Link between shoulder and elbow of a hand-posed toy robot; the same piece serves both sides. Datum: centre of the shoulder ball, x outward, z up.
- Shoulder: the body has an 8.2 mm spherical seat with a soft friction pad. Its opening lets a rod of up to 4.7 mm swing 30° each way.
- Elbow: a spring socket snaps over a 6.4 mm ball centred 14.0 mm out and 10.1 mm down. The link must enter it from above at 54° below the horizontal, through a 4.9 mm gap in which it also tilts 13° each way.
- During assembly the forearm, with a 6.8 mm bore, slides over the ball and some way up the link.
- A 70 N pull on the hand passes through this piece.
- The joints turn dry, thousands of times.
- 400,000 a year.

Dry ball joints and a tough, thin link call for acetal, injection moulded in one piece and parted in the plane of the bend.

A 4.6 mm rod leaves the 8 mm shoulder ball level, turns through 54° on a 6 mm radius and runs straight to the 6.4 mm elbow ball, thinned there to a neck that can tilt in the gap, 4.0 mm thick at the ring and 3.8 mm at the ball. Once the arm has lined up with a pull, the load acts along the line between the balls, and the bend lies about 3.3 mm off it. In a straight rod that would give 70 × 3.3/9.6 = 24 MPa of bending. So tight a bend raises it 1.4 times on its inner side, to 34 MPa. With 4 MPa of tension that makes 38 MPa, about 60% of the 65 MPa at which acetal yields.

Rod and neck meet the ring with a 0.5 mm radius. Where the neck meets the ring, it has a 1.3 mm hole and lies 2.1 mm off the line: 70 × 2.1/6.2 = 24 MPa of bending plus 6 MPa of tension. A sharp corner would at least double these 30 MPa and bring them to about the yield point. If the other end of the ring lay in the bend, the same doubling would take nearly 38 MPa on the inner side past yield.

To make room for the radii, the ring ends 7.2 mm from the centre of the elbow ball, and its rims are rounded by only 0.4 mm. It is 1.5 mm long, so that the radius at its shoulder end starts 0.2 mm past the bend. There the rod lies 2.9 mm off the line: 70 × 2.9/9.5 = 21 MPa of bending plus 5 MPa of tension. With the radii, the peak is no more than about 50 MPa at either end, about three quarters of yield.

Thick balls would sink as they cool and turn unevenly. The shoulder ball therefore has a 2.8 mm pocket on each side, and a thin hole runs from the elbow ball up the rod, formed by a pin on a slide. It stops short of the most loaded part of the bend.

The ring on the rod is 6.6 mm, so the forearm's 6.8 mm bore passes it.

CAD program (CadQuery, mm):

```python
"""Upper arm."""

import math
import cadquery as cq

SIDES = LEFT, RIGHT = 1, -1  # the two ways along x
DRAFT = 1
ARM_CORNER, ARM_BEND, ARM_RUN = 6.7, 54, 12.5  # shoulder ball to bend, the bend, bend to elbow ball
BALL = 8
BALL_POCKET = 2.8
ROD, ARM_BEND_R, RING_D, RING_L, RING_AT = 4.6, 6, 6.6, 1.5, 4.5
RING_ROOT = 0.5  # radius where rod and neck meet the ring; sharp corners would yield
ELBOW_BALL = 6.4
ELBOW_NECK = 3.6


def tan(angle):
    return math.tan(math.radians(angle))


def sin(angle):
    return math.sin(math.radians(angle))


def cos(angle):
    return math.cos(math.radians(angle))


def cone(at, way, d, length, draft=DRAFT):
    """A round boss or pin, d across at the point and opening along the way."""
    return cq.Workplane(obj=cq.Solid.makeCone(d / 2, d / 2 + length * tan(draft), length, cq.Vector(*at), cq.Vector(*way)))


def turned(profile):
    """A body of revolution about z from a closed line of (radius, z)."""
    return cq.Workplane("XZ").polyline(profile).close().revolve(360, (0, 0, 0), (0, 1, 0))


def cored_ball():
    """A ball with a pocket on each side along x, so that it doesn't sink."""
    ball = cq.Workplane("XY").sphere(BALL / 2).rotate((0, 0, 0), (0, 0, 1), 45)
    for side in SIDES:
        ball = ball.cut(cone((side * 0.8, 0, 0), (side, 0, 0), BALL_POCKET, 4, 3))
    return ball


ELBOW = cq.Location((ARM_CORNER, 0, 0), (0, 90 + ARM_BEND, 0)) * cq.Location((0, 0, ARM_RUN))  # on the upper arm, z along the rod


def at_elbow(body):
    """The body moved from the origin to the elbow."""
    return cq.Workplane(obj=body.val().moved(ELBOW))


def upper_arm_core():
    """The hole that keeps elbow ball and ring from sinking."""
    return at_elbow(turned([(0, -ARM_RUN + 2), (0.6, -ARM_RUN + 2), (0.75, -1), (1, 0), (1.1, 4), (0, 4)]))


def ringed_rod():
    """The straight end of the rod with its ring and neck, up to the middle of the elbow ball."""
    ring = RING_AT - ARM_RUN
    roots = ((ROD / 2, ring - RING_L / 2), (ELBOW_NECK / 2 + 0.2, ring + RING_L / 2 + 0.1))
    profile = [
        (0, past_bend - ARM_RUN),
        (ROD / 2, past_bend - ARM_RUN),
        roots[0],
        (RING_D / 2, ring - RING_L / 2),
        (RING_D / 2, ring + RING_L / 2),
        roots[1],
        (ELBOW_NECK / 2, 0),
        (0, 0),
        (0, past_bend - ARM_RUN),
    ]
    section = cq.Sketch().polygon(profile).vertices(">X").fillet(0.4).reset()
    for root in roots:
        section = section.vertices(cq.selectors.NearestToPointSelector((*root, 0))).fillet(RING_ROOT).reset()
    return cq.Workplane("XZ").placeSketch(section).revolve(360, (0, 0, 0), (0, 1, 0))


bend = ARM_BEND_R * tan(ARM_BEND / 2)  # from the corner to either end of the arc
past_bend = bend + 0.1  # from the corner; here the turned part takes over from the swept rod
path = (
    cq.Workplane("XZ")
    .moveTo(BALL / 4, 0)
    .lineTo(ARM_CORNER - bend, 0)
    .tangentArcPoint((ARM_CORNER + bend * cos(ARM_BEND), -bend * sin(ARM_BEND)), relative=False)
    .lineTo(ARM_CORNER + past_bend * cos(ARM_BEND), -past_bend * sin(ARM_BEND))
)
arm = (
    cq.Workplane("YZ", origin=(BALL / 4, 0, 0))
    .circle(ROD / 2)
    .sweep(path)
    .union(cored_ball().rotate((0, 0, 0), (0, 0, 1), 90))
    .union(at_elbow(ringed_rod()))
    .union(at_elbow(cq.Workplane("XY").sphere(ELBOW_BALL / 2)))
    .cut(upper_arm_core())
)

result = arm
```
